Two channel rails face each other inside a lift mast, and this part carries one guide roller into each. From the middle between them, the rails' lips stand at 57 mm and their floors at 73.5 mm on either side. The rollers are KR32 cam followers, 32 mm across and 14 mm wide, each with a 12 mm stud 25 mm long whose last 13 mm is threaded M12 × 1.5. A 10 mm steel plate, at 4 to 14 mm behind the middle, holds the part in a 25.25 mm hole. The load is 1,000 N across the axis, which one roller may have to take alone; a caught fall may bring 10,000 N for a moment, shared by both. It rides up and down in a dusty hall. Each machine has two, so 600 a year.

The rollers must stand deep in their channels, so the bar fills the gap between the lips: 113 mm of the 114 mm, which leaves 0.5 mm at each end.

Bright drawn round bar of 25 mm fits the plate's hole as delivered and is welded there; hot-rolled bar may be 0.5 mm over size and then would not go in. The longer side stands out 60.5 mm from the plate, and the roller's middle lies 8 mm further. With the whole 1,000 N there, the bar sees 68.5 Nm, or 45 MPa, and gives about 0.03 mm. A caught fall puts 5,000 N on each roller and brings 223 MPa, just under the yield of S235, which welds well.

Turning is limited to facing both ends square, because the cam followers seat on them. Each end has a hole 28 mm deep, reamed to 12 mm for the plain part of the stud and tapped M12 × 1.5 behind it. The stud is 25 mm long, so it seats before it reaches the bottom. No nut is needed in the narrow mast.

The part in build123d (millimetres):

```python
"""Roller bar."""

from build123d import *

ROLLER_BAR = (25, 113)
CUT = Mode.SUBTRACT
X, Y, Z = Vector(1, 0, 0), Vector(0, 1, 0), Vector(0, 0, 1)
BOTH = (-1, 1)


def level(z):
    return Plane.XY.offset(z)


def lengthwise(y):
    """The upright plane at y: sketches on it are (x, z)."""
    return Plane.XZ.offset(-y)


def crosswise(x):
    """The upright plane at x: sketches on it are (y, z)."""
    return Plane.YZ.offset(x)


def figure(corners):
    """A sketch bounded by corners (u, v) or (u, v, radius)."""
    with BuildSketch(mode=Mode.PRIVATE) as sketch:
        with BuildLine():
            Polyline([c[:2] for c in corners], close=True)
        make_face()
        for u, v, radius in (c for c in corners if len(c) == 3):
            fillet(sketch.vertices().sort_by_distance((u, v, 0))[0], radius)
    return sketch.sketch


def rods(diameter, centres, way, span, mode=Mode.ADD):
    """Cylinders along X, Y or Z through centres, given in the other two coordinates."""
    plane = crosswise if way is X else lengthwise if way is Y else level
    with Locations([plane(sum(span) / 2).location * Pos(*c) for c in centres]):
        Cylinder(diameter / 2, abs(span[1] - span[0]), mode=mode)


def holes(diameter, centres, way, span):
    rods(diameter, centres, way, span, CUT)


def turned(profile, mode=Mode.ADD):
    """Revolves a profile (radius, z) about Z."""
    revolve(Plane.XZ * figure(profile), Axis.Z, mode=mode)


def stepped(steps, bore=0, start=0, edge=0.5, lead_in=False):
    """The profile of a shaft whose steps are (diameter, up to z), with both ends chamfered."""
    profile, z = [], start
    for diameter, end in steps:
        profile, z = profile + [(diameter / 2, z), (diameter / 2, end)], end
    (first, _), (last, _) = profile[0], profile[-1]
    inside = [(bore / 2 + edge, z), (bore / 2, z - edge), (bore / 2, start + edge), (bore / 2 + edge, start)] if lead_in else [(bore / 2, z), (bore / 2, start)]
    return [(first - edge, start), (first, start + edge), *profile[1:-1], (last, z - edge), (last - edge, z), *inside]


end = ROLLER_BAR[1] / 2
with BuildPart() as bar:
    turned(stepped([(ROLLER_BAR[0], end)], start=-end))
    for side in BOTH:
        holes(12, [(0, 0)], Z, (side * (end - 28), side * end))

result = bar.part
```
